A track is driven by two sprockets, and this drum takes the torque from the outboard one to the inboard one. It also keeps sand off the fixed drive housing inside it. Datum: the belt's middle plane.

Inboard, a sprocket with a 165 mm bore, 20 mm thick, seats at 78 mm, held by six M6 screws on a 186 mm circle. A frame plate stands at 103 mm. The drum's inboard mouth holds a 7 mm wiper and then a 25 mm bush, both 155 mm outside; two 6 × 8 mm pins, opposite each other, lock the bush 11 mm from its inboard end.

Outboard, a drive plate closes the drum at 72 mm, with a 148.9 mm pilot and six M6 screws on a 162 mm circle. The holes of both circles stand at the same angles, which brings the teeth of the two sprockets into line.

The fixed housing is 145 mm across. The belt's horns pass at 122 mm radius. Load: 113 N·m and 1.6 kN radially, at 32 rpm, in sea water to 100 m. Two M5 filter plugs are available. Build rate: 24 a year.

Sealing the drum would make it a pressure vessel. I let it flood through the two filter plugs instead, so its wall carries only torque and belt pull. At 3 mm the wall sees 113 N·m / (2π × 76² × 3 mm³), about 1 MPa in shear. The 149 mm bore leaves 2 mm all round the fixed housing.

The ends need more metal for their threads. Inboard, a 200 mm flange, 12 mm thick, takes the sprocket's screws. The 164.9 mm pilot beside it centres the sprocket, which then covers the bush's pins so that they cannot back out. The mouth ends at 102 mm, 1 mm short of the plate. Outboard, the wall flares over a 24 mm cone to a 178 mm rim, deep enough for 12 mm of M6 thread.

The drum is turned from heavy aluminium tube and bored from both ends. Hard anodising protects it from the sea.

The model, in FreeCAD:

```python
"""Sprocket drum."""

import math
import FreeCAD as App
import Part
from FreeCAD import Vector

PORT = 15.875  # 5/8-18 UNF, which this drum does not use
PITCH = {3: 0.5, 4: 0.7, 5: 0.8, 6: 1, 8: 1.25, 10: 1.5, 12: 1.75, PORT: 1.411}
LEAD_IN = 0.5
PIN_GRIP = 0.02
WINDOW_V = 88
SPROCKET_T = 20
INNER_V = -103
HUB_START = 45
SPROCKET_V = WINDOW_V - SPROCKET_T / 2
SPIDER_T = 6
SPIDER_D = 178
SPIDER_CIRCLE = 162
TIE_CIRCLE = 186
DRUM_D, DRUM_ID, DRUM_PILOT, DRUM_ENDS, DRUM_WAIST = 155, 149, 165, (INNER_V + 1, SPROCKET_V - SPIDER_T), (-66, 62)
RING_BUSH_OD = 155
RING_BUSH_L = 25
WIPER_W = 7
BUSH_PIN_D = 6
BUSH_PIN_L = 8
BUSH_PIN_AT = 11
X, Y, Z = Vector(1, 0, 0), Vector(0, 1, 0), Vector(0, 0, 1)
BOTH = (-1, 1)


def level(points, z):
    return [(Vector(x, y, z), Z) for x, y in points]


def circle_of(d, count, start=0):
    turns = [math.radians(start + 360 * k / count) for k in range(count)]
    return [(d / 2 * math.cos(t), d / 2 * math.sin(t)) for t in turns]


def turned(*corners):
    """Half section through corners (diameter, z) or (diameter, z, chamfer)."""
    flat, points = [Vector(c[0] / 2, 0, c[1]) for c in corners], []
    for k, (corner, p) in enumerate(zip(corners, flat)):
        beside = (flat[k - 1], flat[(k + 1) % len(flat)])
        points += [p + (q - p).normalize() * corner[2] for q in beside] if len(corner) > 2 else [p]
    return Part.Face(Part.makePolygon(points + points[:1]))


def drill(shape, places, d, depth):
    return shape.cut([Part.makeCylinder(d / 2, depth, at, way * -1) for at, way in places])


def tap(shape, places, d, depth):
    """A blind thread; its core hole goes two pitches deeper."""
    shape = drill(shape, places, d, depth)
    return drill(shape, places, round(d - PITCH[d] + 0.01, 1), depth + 2 * PITCH[d])


TIE_HOLES = circle_of(TIE_CIRCLE, 6, HUB_START)
SPIDER_HOLES = circle_of(SPIDER_CIRCLE, 6, HUB_START)
BREATHERS = [(X * (k * DRUM_D / 2), X * k) for k in BOTH]
BUSH_PINS = [(Vector(0, k * DRUM_PILOT / 2, DRUM_ENDS[0] + WIPER_W + BUSH_PIN_AT), Y * k) for k in BOTH]

(mouth, top), (low, high), pilot = DRUM_ENDS, DRUM_WAIST, DRUM_PILOT - 0.1
seat, flange = mouth + WIPER_W + RING_BUSH_L, TIE_CIRCLE + 14
half = turned((RING_BUSH_OD, mouth, LEAD_IN), (pilot, mouth, 1), (pilot, -SPROCKET_V), (flange, -SPROCKET_V, LEAD_IN), (flange, low, LEAD_IN), (DRUM_D, low),
              (DRUM_D, high - 24), (SPIDER_D, high), (SPIDER_D, top, LEAD_IN), (DRUM_ID, top, LEAD_IN), (DRUM_ID, seat), (RING_BUSH_OD, seat))
drum = half.revolve(Vector(0, 0, 0), Z, 360)
drum = tap(drum, level(SPIDER_HOLES, top), 6, 12)
drum = drill(drum, level(TIE_HOLES, low), 6, low + SPROCKET_V)
drum = drill(drum, BREATHERS, 5, DRUM_D - DRUM_ID)
drum = drill(drum, BUSH_PINS, BUSH_PIN_D - PIN_GRIP, BUSH_PIN_L)

result = drum
Part.show(result)
```
